- The top rim of a cooler's fan duct, to which the fan's guard is screwed.
- Datum: the fan's axis, at the duct's upper edge.
- The duct is a rolled steel ring, 500 inside and 504 outside, welded from below.
- The guard has eight eyes, 20 across and 4 thick, on a 526 circle, the first at 22.5°. It comes with M6 x 10 screws.
- Guard, motor and fan wheel hang from those eyes: 10 kg, with up to 10 N m of motor torque.
- The cooler below is 550 long; nothing may stand out past it.
- Hands reach here when the guard is cleaned. Wet air and splashing water.
- Four a year.

Loads hardly matter here: 100 N shared by eight screws. What counts is a firm thread and a flat seat for the guard. Through its 4 mm eye, each screw has 6 mm left, so I make the flange 6 thick: the thread is one diameter long and the screw ends flush below. Tapping the flange saves eight loose nuts under the rim each time the guard comes off.

It is a laser-cut ring of mild steel, 500 inside to continue the duct without a step. The outside is 548, which covers the eyes with 1 mm to spare and stays within the cooler's length. The threads clear the duct's outside by 8 mm, enough for the weld.

Its edges are broken before painting, because hands will rest on them and paint doesn't hold on a sharp edge.

The model, in build123d:

```python
"""Fan flange."""

import math
from build123d import *

FAN_R = 250
FAN_PCD = 526
FAN_FLANGE_T = 6


def polar(d, count, start=0):
    """Points on a bolt circle."""
    return [(d / 2 * math.cos(a), d / 2 * math.sin(a)) for a in (math.radians(start + 360 * k / count) for k in range(count))]


def holes(points, d):
    """Round holes in the open sketch."""
    with Locations(*points):
        Circle(d / 2, mode=Mode.SUBTRACT)


def disc(d, t, *patterns):
    """A round plate lying on z = 0. patterns: (points, diameter) of its holes."""
    with BuildPart() as part:
        with BuildSketch():
            Circle(d / 2)
            for points, hole in patterns:
                holes(points, hole)
        extrude(amount=t)
    return part.part


CENTRE = [(0, 0)]

result = disc(FAN_PCD + 22, FAN_FLANGE_T, (CENTRE, 2 * FAN_R), (polar(FAN_PCD, 8, 22.5), 6))
```
